When a crawler's lifting arm is driven too far down, something has to stop it before the gearing does. Design that stop; it travels with the arm, on the underside of its back, 282 mm from the pivot.

Measure down from the flat underside, 27.8 mm wide, of the arm's 2.5 mm sheet. Two countersunk M3 screws come through it, 9 mm to either side of the centre line. With the arm folded, the lid's crown lies 13.8 mm below; it is a vault of 138 mm radius along the arm, with a groove 14 mm wide in its middle. A bar 8 mm wide runs along the centre line, its top 9.8 mm below the sheet. As the arm rises, the bar comes up to 7.9 mm.

The stop force is up to 170 N, often wet and gritty. The lid is anodised and must not be scratched. 120 a year.

The block must stand on both sides of the bar and be kinder than the anodised lid. Acetal does that: it takes up little water and slides without scratching. At 120 a year it is milled from stock.

It is 26 mm wide, to stay on the flat of the sheet, and 16 mm long. A slot 10 mm wide leaves 1 mm on each side of the bar. The web above the slot is 6.5 mm thick, so the middle of the bar still has 1.4 mm when it is highest. Its upper edges then have only 0.35 mm, because the slot's corners are drawn with a radius of 3.2 mm. Before the block is made, that radius must come down to 1 mm, which leaves the edges 1 mm at the sides and 1.4 mm above. The web also joins both feet into one piece that the screws cannot turn.

The feet are cut to the lid's 138 mm vault, so they land flat and not on an edge. Outside the lid's groove each touches over 6 x 16 mm: 170 N / 192 mm² = 0.9 MPa, far below what acetal bears. Each foot is tapped M3, 12 mm deep, from above.

The model, in CadQuery:

```python
"""Arm rest. Astride the link, it stands on the lid when the arm is folded: the lift's lower stop, which takes a jerk off the gearing.

The link is the bar of the brief. The origin lies on the arm's pivot axis, on the centre line; the arm runs along -y, z is up,
and the underside of the arm's sheet is at z = 44.8.
"""

import math
import cadquery as cq

ROOF_Z = 45
ROOF_EDGE = (35, 40.5)
PIVOT_Z = 14
ARM_T = 2.5
ARM_FLANK, ARM_FACETS, ARM_BEND = (4, 22), (11, 31.5), 30
REST_AT, REST, REST_SLOT, REST_SCREW_X = 282, (26, 16), (10, 6.5), 9  # the folded arm's rest: place, width and length; the link's slot and the web over it

REST_TAP = 12
ARM_TOP = (
    ARM_FLANK[1]
    + ARM_FACETS[0] * math.sin(math.radians(90 + ARM_BEND))
    + ARM_FACETS[1] * math.sin(math.radians(90 + 2 * ARM_BEND))
)

top, edge = ARM_TOP - ARM_T, (ROOF_EDGE[0], ROOF_EDGE[1] - PIVOT_Z)

# Its feet have the vault of the lid's roof.
vault = (
    cq.Workplane("XZ", origin=(0, -REST_AT, 0))
    .moveTo(-edge[0], edge[1])
    .threePointArc((0, ROOF_Z - PIVOT_Z), edge)
    .lineTo(edge[0], ARM_TOP)
    .lineTo(-edge[0], ARM_TOP)
    .close()
    .extrude(REST[1] / 2, both=True)
)

slot = (
    cq.Workplane("XY", origin=(0, -REST_AT, 0))
    .box(REST_SLOT[0], REST[1], top - REST_SLOT[1], centered=(True, True, False))
    .edges("|Y")
    .fillet(3.2)
)

rest = (
    cq.Workplane("XY", origin=(0, -REST_AT, 0))
    .box(REST[0], REST[1], top, centered=(True, True, False))
    .intersect(vault)
    .cut(slot)
)

screws = (
    cq.Workplane("XY", origin=(0, -REST_AT, top))
    .pushPoints([(side * REST_SCREW_X, 0) for side in (1, -1)])
    .circle(3 / 2)
    .extrude(-REST_TAP)
)

result = rest.cut(screws)
```
